- Where it works: the middle of a three-stage spur drive to a robot vacuum's wheel, in a greased case.
- Datum: the case's inboard face, z = 0.
- Input: an acetal pinion, module 0.6, 13 teeth, shifted +0.3, at z 6.6 to 12.6, 20.1 from this gear's axis. Ratio 54:13.
- Output: an acetal wheel, module 0.8, 49 teeth, shifted −0.3, at z 2.7 to 7.7, 24.4 away. Ratio 49:12.
- Pin: fixed, steel, 2.0 across. Thrust faces at z 2.2 (4.6 across) and z 12.8 (5 across).
- The output wheel delivers 0.6 N m at peak, with shocks when the robot meets a sill. This gear turns at about 330 rpm, both ways.
- Two go into each robot: 400,000 a year.

The output mesh decides this gear. At 0.6 N m the 49-tooth wheel, with its pitch radius of 19.6, pushes back with 0.6 / 0.0196 = 31 N. Over 5 mm of shared face, with a form factor of 0.3, the 12-tooth pinion's roots see 31 / (5 × 0.8 × 0.3) = 26 MPa. Nylon carries that, takes shocks well and runs well against the two acetal mates.

The pinion is 5.8 long and sits at the inboard end. The 54-tooth wheel is 4 wide and sits outboard of it, each in line with its mate. A shift of +0.3 strengthens the pinion's roots.

The bore is 2.12 and runs the full 10.2. Even if both mesh forces added up to 40 N, the pin's pressure would be 40 / (2 × 10.2) = 2 MPa. Each end has 0.2 of play.

The gear is moulded whole, with the web dished to 1.8. The gate is on the pinion's end, outside the 4.6 thrust face, so its stub cannot rub.

CAD program (CadQuery, mm):

```python
"""Second wheel gear."""

import math
import cadquery as cq

THIN = 1.8
CASE_D, CASE_GAP = 13.2, 2.4  # depth to the lid, and the gears' distance from the outer face
GEAR_PIN = 2
HUB_TOP = CASE_D - 0.6
WHEEL_GEARS = [(0.5, 12, 48), (0.6, 13, 54), (0.8, 12, 49)]  # module, pinion, wheel


def polar(r, angle):
    return r * math.cos(math.radians(angle)), r * math.sin(math.radians(angle))


def teeth(module, count, z0, z1, shift=0):
    """Spur gear, 20 degrees, with a tenth of the module off each tooth for backlash."""
    pitch, pressure = module * count / 2, math.radians(20)
    base, root, tip = pitch * math.cos(pressure), pitch - (1.25 - shift) * module, pitch + (1 + shift) * module

    def involute(r):
        a = math.acos(min(base / r, 1))
        return math.tan(a) - a

    def half(r):
        return math.degrees((math.pi / 2 + 2 * shift * math.tan(pressure) - 0.1) / count + involute(pitch) - involute(r))

    foot = max(root, base)
    middle = (foot + tip) / 2
    gear = cq.Workplane("XY", origin=(0, 0, z0))
    for k in range(count):
        def on(r, side):
            return polar(r, 360 * k / count + side * half(r))

        gear = gear.lineTo(*on(root, -1)) if k else gear.moveTo(*on(root, -1))
        if foot > root:
            gear = gear.lineTo(*on(foot, -1))
        gear = (
            gear.threePointArc(on(middle, -1), on(tip, -1))
            .lineTo(*on(tip, 1))
            .threePointArc(on(middle, 1), on(foot, 1))
        )
        if foot > root:
            gear = gear.lineTo(*on(root, 1))
    return gear.close().extrude(z1 - z0)


SHIFT = 0.3  # profile shift, plus on the pinions and minus on their wheels


def gear_wheel(module, count, z0, z1, hub, shift=-SHIFT):
    """Toothed rim on a web of 1.8."""
    inner, outer, depth = hub / 2, module * (count - 9) / 2, (z1 - z0 - THIN) / 2
    lean = depth * math.tan(math.radians(3))
    wheel = teeth(module, count, z0, z1, shift)
    for face, floor in ((z0, z0 + depth), (z1, z1 - depth)):
        dish = (
            cq.Workplane("XZ")
            .polyline([(inner, face), (outer, face), (outer - lean, floor), (inner + lean, floor)])
            .close()
            .revolve(360, (0, 0), (0, 1))
        )
        wheel = wheel.cut(dish)
    return wheel


def make_compound_gear(first, second, wheel, pinion, top=HUB_TOP):
    """The wheel of one stage with the pinion of the next; wheel and pinion are their spans along z."""
    bottom = min(*wheel, *pinion)
    hub = cq.Workplane("XY", origin=(0, 0, bottom)).circle(4.6 / 2).extrude(top - bottom)
    return (
        gear_wheel(first[0], first[2], *wheel, second[0] * (second[1] + 3.5))
        .union(teeth(*second[:2], *pinion, SHIFT))
        .union(hub)
        .faces(">Z")
        .workplane(origin=(0, 0, 0))
        .hole(GEAR_PIN + 0.12)
    )


result = make_compound_gear(*WHEEL_GEARS[1:], (8.2, 12.2), (CASE_GAP, 8.2))
```
